Three small gears run between a sun of 18 teeth and a fixed ring of 96 teeth, both module 0.7 and 20 degrees, in the fast stage of a nutrunner's gearbox. Each turns at about 2,300 r/min on a 12 mm pin, 19.95 mm from the sun's axis, on a needle cage of 12 × 15 × 13 mm that has no outer ring; 13.4 mm is free between its thrust washers, in a pocket 30.2 mm across. The carrier passes on 135 Nm, which puts 1.1 kN on each mesh, in grease. With three in each machine, 900 are needed a year.

The tooth count follows from the neighbours: (96 − 18) / 2 = 39, with a tip circle of 28.7 mm.

The needles roll directly in the gear, so its bore is their outer race and must be as hard and true as a bearing. That decides the material and process: 16MnCr5, turned, hobbed, case hardened and ground in the 15 mm bore. A pressed-in ring would take space from the rim, which is 5.3 mm thick between bore and tooth roots.

The width is 13.1 mm. That covers the 13 mm cage and leaves 0.3 mm between the washers. The faces are plain, with 0.3 mm chamfers at bore and tips, and the hob passes straight through from end to end.

The part in build123d (millimetres):

```python
"""First planet."""

import math
from collections import namedtuple
from build123d import *

Teeth = namedtuple("Teeth", "module count shift tip backlash depth pressure", defaults=[1.25, 20])
PLANET_1 = Teeth(0.7, 39, 0, 28.7, 0.06)


def polar(radius, *angles):
    return [(radius * math.cos(math.radians(a)), radius * math.sin(math.radians(a))) for a in angles]


PLANET_BORE = 15
CAGE_L = 13


def planet_blank(teeth, width):
    return [(PLANET_BORE, 0, 0.3), (teeth.tip, 0, 0.3), (teeth.tip, width, 0.3), (PLANET_BORE, width, 0.3)]


PLANET_1_L = CAGE_L + 0.1
FIRST_PLANET = planet_blank(PLANET_1, PLANET_1_L)


def nearest(sketch, x, y):
    return sketch.vertices().sort_by_distance((x, y, 0))[0]


def half_section(profile):
    """The half section of a turned piece, in the XZ plane."""
    with BuildSketch(Plane.XZ) as section:
        Polygon(*[(d / 2, z) for d, z, *_ in profile], align=None)
        for d, z, edge in (corner for corner in profile if len(corner) == 3):
            (chamfer if edge > 0 else fillet)(nearest(section, d / 2, z), abs(edge))
    return section.sketch


def tooth_flank(teeth, radius, internal=False):
    """Half the angle of an involute tooth (of a gap, if internal) at a radius, in degrees."""
    pressure = math.radians(teeth.pressure)
    roll = math.acos(min(1, teeth.module * teeth.count / 2 * math.cos(pressure) / radius))
    thick = math.pi / 2 + 2 * teeth.shift * math.tan(pressure) + (1 if internal else -1) * teeth.backlash / teeth.module
    return math.degrees(thick / teeth.count + math.tan(pressure) - pressure - math.tan(roll) + roll)


def flank_radii(teeth, internal=False):
    pitch = teeth.module * teeth.count / 2
    base = pitch * math.cos(math.radians(teeth.pressure))
    if internal:
        return teeth.tip / 2 - 0.1, pitch + teeth.depth * teeth.module
    return max(base, pitch - (1 - teeth.shift) * teeth.module), teeth.tip / 2 + 0.1


def toothed(teeth, internal=False):
    """The outline of a gear with a tooth on +x, or of the broach for an internal one."""
    low, high = flank_radii(teeth, internal)
    flank = [(r, tooth_flank(teeth, r, internal)) for r in (low, 0.6 * low + 0.4 * high, high)]
    root, step = teeth.module * (teeth.count / 2 - 1.25 + teeth.shift), 360 / teeth.count
    edges, fillet_at = [], 0.8 * flank[0][1] + 0.1 * step
    for k in range(teeth.count):
        rising, falling = ([polar(r, k * step + side * a)[0] for r, a in flank] for side in (-1, 1))
        following = polar(low, (k + 1) * step - flank[0][1])[0]
        (floor,) = polar(root, (k + 0.5) * step)
        edges += [Edge.make_three_point_arc(*rising), Edge.make_line(rising[2], falling[2]), Edge.make_three_point_arc(*falling[::-1])]
        if internal:
            edges.append(Edge.make_line(falling[0], following))
        elif teeth.module <= 1:
            edges.append(Edge.make_three_point_arc(falling[0], floor, following))
        else:
            first, second = polar(0.7 * root + 0.3 * low, k * step + fillet_at, (k + 1) * step - fillet_at)
            edges += [Edge.make_three_point_arc(falling[0], first, floor), Edge.make_three_point_arc(floor, second, following)]
    return Face(Wire(edges))


def hob(teeth, start, end):
    gaps = Face(Wire.make_circle(teeth.tip / 2 + 1), [toothed(teeth).outer_wire()])
    extrude(Pos(0, 0, start) * gaps, end - start, dir=(0, 0, 1), mode=Mode.SUBTRACT)


with BuildPart() as planet:
    revolve(half_section(FIRST_PLANET), Axis.Z)
    hob(PLANET_1, 0, PLANET_1_L)

result = planet.part
```
